The welded frame of a small tracked mower needs a member across its rear end, under a sheet deck. Distances are from the machine's middle.

- It fills the 740 mm between the inner faces of two upright side plates.
- Two lengthwise rails, 30 mm square, butt against its front face at 355 mm left and right, with their tops level with the deck's underside.
- Two posts end under it, also at 355 mm.
- The deck is held by an M6 screw from above at 250 mm on each side, and must come off with one tool.
- Somebody may step on the deck: 1,000 N at mid-span.
- Outdoors, wet and washed down.
- 300 a year.

The rails settle the height. A 30 mm square tube closes the frame flush above and below and gives each rail a full face to weld to.

With 1,000 N in the middle of the 710 mm between the posts, the moment is 1,000 × 0.71 / 4 = 178 N m. A 2 mm wall gives a section modulus of about 1,800 mm³, so the stress is about 98 MPa even if the ends turn freely. S235 is enough, and it welds easily.

The tube is sawn square to 740 mm. A wall of 2 mm is too thin for an M6 thread, so the deck's screws go into blind rivet nuts. Their 9 mm holes, 250 mm either side of the middle, are drilled in a jig straight through both walls.

The part in CadQuery (millimetres):

```python
"""Rear tube. It lies along z, with its origin in the middle of its left end; x points rearward and -y up."""

import cadquery as cq

RIVET_NUTS = {4: (6, 11), 6: (9, 14)}
RIVET_NUT = RIVET_NUTS[6][0]
FRAME_Y, TUBE = 370, 30
WALL = 2
DECK_BOLTS = [(0, FRAME_Y + y) for y in (-250, 250)]

length = 2 * FRAME_Y
inside = TUBE - 2 * WALL

bore = (
    cq.Workplane("XY")
    .rect(inside, inside)
    .extrude(length)
    .edges("|Z")
    .fillet(2)
)
rivet_nut_holes = (
    cq.Workplane("XZ")
    .pushPoints(DECK_BOLTS)
    .circle(RIVET_NUT / 2)
    .extrude(TUBE, both=True)
)

result = (
    cq.Workplane("XY")
    .rect(TUBE, TUBE)
    .extrude(length)
    .edges("|Z")
    .fillet(WALL + 2)
    .cut(bore)
    .cut(rivet_nut_holes)
)
```
